Between the knee and the socket of a prosthetic leg we need a short coupling that can be tilted and locked. Heights are from the centre of the knee's dome, on the leg's axis.

Below is that dome, radius 25 mm, with a flat deck at 17 mm. On it stands a four-sided pyramid, 17 mm across its top at 33.5 mm, with corners turned to 21 mm and flats undercut by 14°. Four M8 × 16 set screws, tightened to 15 N m, must meet the flats squarely at 29.5 mm. The coupling tilts 7° every way without touching the deck.

Above comes a second dome piece with a male M36 × 1.5 thread between 35.5 and 43 mm. It must not turn once set. Nothing may rise above 43.2 mm or reach further than 36 mm from the axis.

The whole leg hangs on this part: 1,226 N and 100 N m, in sweat, for years. Yearly need: 1,500.

The screws load this part more than the wearer does. At 15 N m each presses with 15 / (0.2 × 0.008) = 9.4 kN. A slit clamp for the upper thread would open the ring just where these forces spread it, so I keep the ring closed.

At 47 mm outside I estimate about 685 MPa, still to be tested, which is beyond 7075 aluminium. Stainless 420 at 34 HRC stands it. The ring flows into a 30° cone and a side lobe, which is costly to mill from bar, so it is investment cast, then bored, tapped and hardened.

The lower end is a 28 mm bore with a bevelled seat. It starts at 19.5 mm, so the rim clears the deck at full tilt. A plain round bore does not clear the pyramid, though: tilted toward a corner it touches at 6.2°, and at 7° it is 0.4 mm too tight. So the casting has four flat hollows in the bore, midway between the M8 holes, each 10 mm wide and 0.8 mm deep in the middle, from 27 mm up to the thread's floor at 33.5 mm. At 7° they leave the corner 0.36 mm. Toward their rounded sides they take up to 1.15 mm of the ring's 9.5 mm wall, but there the screws bend the ring only 0.52 times as hard as at their own holes. The bending stress is then 0.52 × (9.5 / 8.35)² = 0.67 of that at the holes, so I expect the ring's worst place to stay there; the test must cover the hollows too. The M36 thread is 9.5 mm deep and leaves a 5.5 mm wall. To lock it, the lobe reaches 33 mm out and takes an M6 screw, with a 5 mm hole on to the thread for a soft slug. The M8 holes stand 45° off the lobe.

CAD program (CadQuery, mm):

```python
"""Adapter."""

import math
import cadquery as cq

LEAD_IN = 0.4
DOME_R = 25
PYRAMID_FLATS = 17
PYRAMID_SLOPE = 14
PYRAMID_TOP = 33.5
RECEIVER_BORE, RECEIVER_FOOT, RECEIVER_RIM = 28, 19.5, 17.5
RECEIVER_SEAT = [(math.sqrt(DOME_R ** 2 - RECEIVER_FOOT ** 2), RECEIVER_FOOT), (RECEIVER_BORE / 2, math.sqrt(DOME_R ** 2 - RECEIVER_BORE ** 2 / 4))]
SET_SCREW_D = 8
SET_SCREW_L = 16
SET_SCREW_Z = 29.5
ADAPTER_D, ADAPTER_TOP, ADAPTER_FLOOR, ADAPTER_TURN = 47, 43, 33.5, -45
ADAPTER_WAIST = RECEIVER_FOOT + (ADAPTER_D / 2 - RECEIVER_RIM) / math.tan(math.radians(30))
ADAPTER_THREAD = 36  # M36 x 1.5 prosthetic connector
HOLLOW_DEPTH, HOLLOW_WIDTH, HOLLOW_FOOT, HOLLOW_CORNER = 0.8, 10, 27, 2  # four hollows in the bore clear the pyramid's corners at 7 degrees of tilt
LOBE_LENGTH, LOBE_WIDTH, LOBE_SCREW_Z, ADAPTER_EDGE = 33, 18, 38, 3
LOBE_SCREW_D = 6
LOBE_THREAD = 12
SLUG_D = 4.9


def turn(points):
    """Revolves a closed (radius, z) outline about z."""
    return cq.Workplane("XZ").polyline(points).close().revolve(360, (0, 0), (0, 1))


def set_screws(first=0):
    """The outer ends of a receiver's four screws, each square to its flat of the pyramid."""
    slope = math.radians(PYRAMID_SLOPE)
    flat = PYRAMID_FLATS / 2 - (PYRAMID_TOP - SET_SCREW_Z) * math.tan(slope)
    plane = cq.Plane((flat, 0, SET_SCREW_Z), (0, 1, 0), (math.cos(slope), 0, -math.sin(slope)))
    screw = cq.Workplane(plane).workplane(offset=SET_SCREW_L).circle(SET_SCREW_D / 2).extrude(12, both=True)
    return [screw.rotate((0, 0, 0), (0, 0, 1), first + 90 * k) for k in range(4)]


def adapter_casting():
    height = ADAPTER_TOP - ADAPTER_WAIST
    waist = (0, 0, ADAPTER_WAIST)
    lobe = cq.Workplane("XY", origin=waist).box(LOBE_LENGTH, LOBE_WIDTH, height, centered=(False, True, False))
    side = (
        cq.Workplane("XY", origin=(-ADAPTER_D, 0, ADAPTER_WAIST))
        .box(ADAPTER_D + LOBE_LENGTH, 2 * ADAPTER_D, height, centered=(False, True, False))
        .edges(">X and <Z")
        .fillet(ADAPTER_EDGE)
    )
    skirt = turn([
        (RECEIVER_RIM, RECEIVER_FOOT),
        (ADAPTER_D / 2, ADAPTER_WAIST),
        (RECEIVER_BORE / 2, ADAPTER_WAIST),
        *RECEIVER_SEAT[::-1],
    ])
    bore = cq.Workplane("XY", origin=waist).circle(RECEIVER_BORE / 2).extrude(height)
    hollows = (
        cq.Workplane("XY", origin=(0, 0, HOLLOW_FOOT))
        .box(RECEIVER_BORE + 2 * HOLLOW_DEPTH, HOLLOW_WIDTH, ADAPTER_TOP - HOLLOW_FOOT, centered=(True, True, False))
        .edges("|Z")
        .fillet(HOLLOW_CORNER)
    )  # an opposite pair
    return (
        cq.Workplane("XY", origin=waist)
        .circle(ADAPTER_D / 2)
        .extrude(height)
        .union(lobe)
        .edges("|Z")
        .fillet(5)
        .faces(">Z")
        .edges()
        .fillet(ADAPTER_EDGE)
        .intersect(side)
        .union(skirt)
        .cut(bore)
        .cut(hollows)
        .cut(hollows.rotate((0, 0, 0), (0, 0, 1), 90))
    )


mouth = (LOBE_LENGTH, 0, LOBE_SCREW_Z)
thread = turn([
    (0, ADAPTER_FLOOR),
    (ADAPTER_THREAD / 2, ADAPTER_FLOOR),
    (ADAPTER_THREAD / 2, ADAPTER_TOP - LEAD_IN),
    (ADAPTER_THREAD / 2 + LEAD_IN, ADAPTER_TOP),
    (0, ADAPTER_TOP),
])
adapter = adapter_casting().cut(thread)
for screw in set_screws(-ADAPTER_TURN):
    adapter = adapter.cut(screw)
adapter = adapter.cut(cq.Workplane("YZ", origin=mouth).circle((SLUG_D + 0.1) / 2).extrude(-LOBE_LENGTH))
adapter = adapter.cut(cq.Workplane("YZ", origin=mouth).circle(LOBE_SCREW_D / 2).extrude(-LOBE_THREAD))

result = adapter
```
